This nut turns a screw's rotation into the stroke of a push rod, inside the sealed tube of an underwater gripper.

- Screw: stainless Tr8 × 2, greased, 85 rpm, up to 1.3 N·m.
- Rod: stainless, 11.96 outside, 8.5 bore, coaxial, running forward over the screw. It is pulled with 1,105 N and pushed with 500 N, and must not turn in the nut. Its end may be drilled.
- Guide: a fixed tube, 16 bore and 19.5 outside, with two opposite slots 7.2 wide. They are open at the front and end 24 mm behind the front washer.
- Stops: rubber washers 34.5 mm apart, both 18.8 outside, bored 12.5 in front and 10.5 behind. Travel between them is 14.5 mm.
- One per gripper, 1,000 a year.

The washers leave 34.5 - 14.5 = 20 mm for the length. The front 8.5 mm is a socket for the rod; the remaining 11.5 carries the thread. About five full turns at 22 mm² each bear 1,105 N with 10 MPa, which suits greased phosphor bronze on stainless.

Pushing, the rod stands on the socket's floor. Pulling goes through two 4 mm dowels, 1,105 / (2 × 12.6) = 44 MPa in shear, and they also clock the rod. They sit in the two lugs, where there is metal to hold them.

The lugs are 7 wide, 8 long and 21 across, so they reach right through the guide's wall. The 15 mm body clears its bore by 0.5 all round. Its rear face covers 76 mm² of the rear washer.

Socket and thread are turned in one chucking to keep them coaxial; then the flange is milled down to the lugs.

The model, in FreeCAD:

```python
"""Drive nut."""

from math import radians, sqrt, tan

import FreeCAD as App
import Part
from FreeCAD import Vector

EDGE = 0.3
STROKE = 14.5
HEAD_SEAT_X = 21
FLANGE_T = 3
SPIGOT_L = 16.5
CAP_X = HEAD_SEAT_X
FRONT_TUBE_X = CAP_X + FLANGE_T
ROD_D = 12
BUFFER_T = 2
BUFFER_X = FRONT_TUBE_X + SPIGOT_L
NUT_X, NUT_D, NUT_L, NUT_SOCKET = BUFFER_X + BUFFER_T + STROKE, 15, 20, 8.5
LUG_D, LUG_W, LUG_L, LUG_ROOT_R = 21, 7, 8, 1.6
DOWEL_D = 4
DOWEL_PRESS = 0.02
HOUSING_L = 18.5
PILOT_L = 1.5
HOUSING_X = NUT_X + NUT_L - PILOT_L
BEARING_W = 6
BEARING_X = HOUSING_X + HOUSING_L - PILOT_L - 2 * BEARING_W
SCREW_D, LEAD, THREAD_ANGLE = 8, 2, 30  # Tr8 x 2
NUT_ROOT_D = 8.5
NUT_FLOOR = 0.65
SCREW_TIP = -31
SCREW_GROOVE_X, SCREW_TURNS, NUT_TURNS = SCREW_TIP - 2.5, 15, 7
NUT_GROOVE_X = BEARING_X + SCREW_GROOVE_X - NUT_X + (SCREW_TURNS - NUT_TURNS + 0.5) * LEAD  # half a lead off the screw's groove


def half_section(steps):
    """The half section of a round piece, from (x, diameter) pairs."""
    points = [Vector(x, d / 2, 0) for x, d in steps]
    return Part.Face(Part.makePolygon(points + points[:1]))


def thread_groove(root_d, floor, outward, turns):
    """A trapezoidal groove of some turns that opens outward (1) or inward (-1), about Z."""
    root, height = root_d / 2, 0.7 * LEAD
    mouth, half = root + outward * height, floor / 2 + height * tan(radians(THREAD_ANGLE / 2))
    points = [Vector(root, 0, -floor / 2), Vector(root, 0, floor / 2), Vector(mouth, 0, half), Vector(mouth, 0, -half)]
    profile = Part.makePolygon(points + points[:1])
    path = Part.Wire(Part.makeLongHelix(LEAD, turns * LEAD, root, 0))
    return path.makePipeShell([profile], True, True)


def drive_nut_turned():
    section = half_section([(EDGE, ROD_D), (0, ROD_D + 2 * EDGE), (0, LUG_D), (LUG_L, LUG_D), (LUG_L, NUT_D), (NUT_L - EDGE, NUT_D), (NUT_L, NUT_D - 2 * EDGE),
                            (NUT_L, SCREW_D), (NUT_L - LEAD / 2, SCREW_D - LEAD), (NUT_SOCKET, SCREW_D - LEAD), (NUT_SOCKET, ROD_D)])
    return section.revolve(Vector(0, 0, 0), Vector(1, 0, 0), 360)


def nut_outline():
    r, y, z = NUT_D / 2, (LUG_D + 1) / 2, LUG_W / 2
    # centre of the root fillet, and where it meets the circle
    cz = z + LUG_ROOT_R
    cy = sqrt((r + LUG_ROOT_R) ** 2 - cz ** 2)
    ty, tz = cy * r / (r + LUG_ROOT_R), cz * r / (r + LUG_ROOT_R)
    toward = Vector(0, ty - cy, tz - cz) + Vector(0, 0, -LUG_ROOT_R)
    toward.normalize()
    my, mz = cy + LUG_ROOT_R * toward.y, cz + LUG_ROOT_R * toward.z
    half = [
        Part.LineSegment(Vector(0, y, -z), Vector(0, y, z)).toShape(),
        Part.LineSegment(Vector(0, y, z), Vector(0, cy, z)).toShape(),
        Part.Arc(Vector(0, cy, z), Vector(0, my, mz), Vector(0, ty, tz)).toShape(),
        Part.Arc(Vector(0, ty, tz), Vector(0, 0, r), Vector(0, -ty, tz)).toShape(),
        Part.Arc(Vector(0, -ty, tz), Vector(0, -my, mz), Vector(0, -cy, z)).toShape(),
        Part.LineSegment(Vector(0, -cy, z), Vector(0, -y, z)).toShape(),
    ]
    other_half = [e.rotated(Vector(0, 0, 0), Vector(1, 0, 0), 180) for e in half]
    return Part.Face(Part.Wire(half + other_half))


part = drive_nut_turned().common(nut_outline().extrude(Vector(NUT_L, 0, 0))).removeSplitter()

dowel_hole = Part.makeCylinder((DOWEL_D - DOWEL_PRESS) / 2, LUG_D + 2, Vector(LUG_L / 2, -LUG_D / 2 - 1, 0), Vector(0, 1, 0))
part = part.cut(dowel_hole)

along_x = App.Rotation(Vector(0, 1, 0), Vector(0, 0, 1), Vector(1, 0, 0))
groove = thread_groove(NUT_ROOT_D, NUT_FLOOR, -1, NUT_TURNS)
part = part.cut(groove.transformed(App.Placement(Vector(NUT_GROOVE_X, 0, 0), along_x).toMatrix()))

result = part
Part.show(result)
```
